- A servo reads its output angle from a small magnet that turns with the steel output shaft. This part holds the magnet below the shaft.
- Datum: the shaft's lower end face. The shaft has a hole there, 3 mm in diameter for the first 4 mm and slightly narrower beyond.
- The magnet is a disc, 4 mm in diameter and 2 mm thick, magnetised across its diameter. Its lower face belongs 9.4 mm below the datum, about 1 mm above the angle chip.
- The shaft is fitted from above with this part already on it, through a bearing with a 5 mm bore.
- It turns ±90° and carries no load but its own mass and the magnet's. Nothing in it may disturb the magnet's field.
- The yearly need is 10,000.

Steel would draw the field away from the chip, so the carrier is 6061-T6 aluminium. It is round throughout and made by turning: spigot first, then turned round for the cup.

The 5 mm bearing bore sets the outside. At 4.8 mm the body passes with 0.1 mm all round. The magnet's cup is 4.05 mm across and 2 mm deep, which leaves a 0.375 mm wall. That is enough for a part that only holds a magnet, and the magnet ends flush with the mouth.

The body is 9.4 mm long, so its shoulder against the shaft's end sets the magnet's height without adjustment. Above it a 2.95 mm spigot, 3.5 mm long, goes into the hole and ends 0.5 mm before it narrows. Both joints are bonded, with 0.025 mm of adhesive all round. A 0.3 mm chamfer leads the spigot in.

The model, in FreeCAD:

```python
"""Magnet carrier. Brings the magnet down from the steel shaft to just above the angle chip; z = 0 is the mouth of its cup."""

import FreeCAD as App
import Part
from FreeCAD import Vector

LEAD_IN = 0.3
BREAK = 0.1
WELL_FLOOR = 20.4
LOWER_BEARING_WIDTH = 4  # 619/5
LOWER_BEARING_Z = WELL_FLOOR - LOWER_BEARING_WIDTH
SOCKET_D = 3
MAGNET_D, MAGNET_T, MAGNET_Z = 4, 2, 7
CARRIER_D, CARRIER_SPIGOT_L, GLUE_GAP = 4.8, 3.5, 0.05


def rim(part, z):
    """The edges of a part that lie at one height."""
    return [e for e in part.Edges if all(abs(v.Z - z) < 1e-4 for v in e.Vertexes)]


length = LOWER_BEARING_Z - MAGNET_Z
carrier = Part.makeCylinder(CARRIER_D / 2, length)
spigot = Part.makeCylinder((SOCKET_D - GLUE_GAP) / 2, CARRIER_SPIGOT_L, Vector(0, 0, length))
carrier = carrier.fuse(spigot).removeSplitter()
carrier = carrier.makeChamfer(LEAD_IN, rim(carrier, length + CARRIER_SPIGOT_L))
carrier = carrier.makeChamfer(BREAK, rim(carrier, 0))
carrier = carrier.cut(Part.makeCylinder((MAGNET_D + GLUE_GAP) / 2, MAGNET_T))

result = carrier
Part.show(result)
```
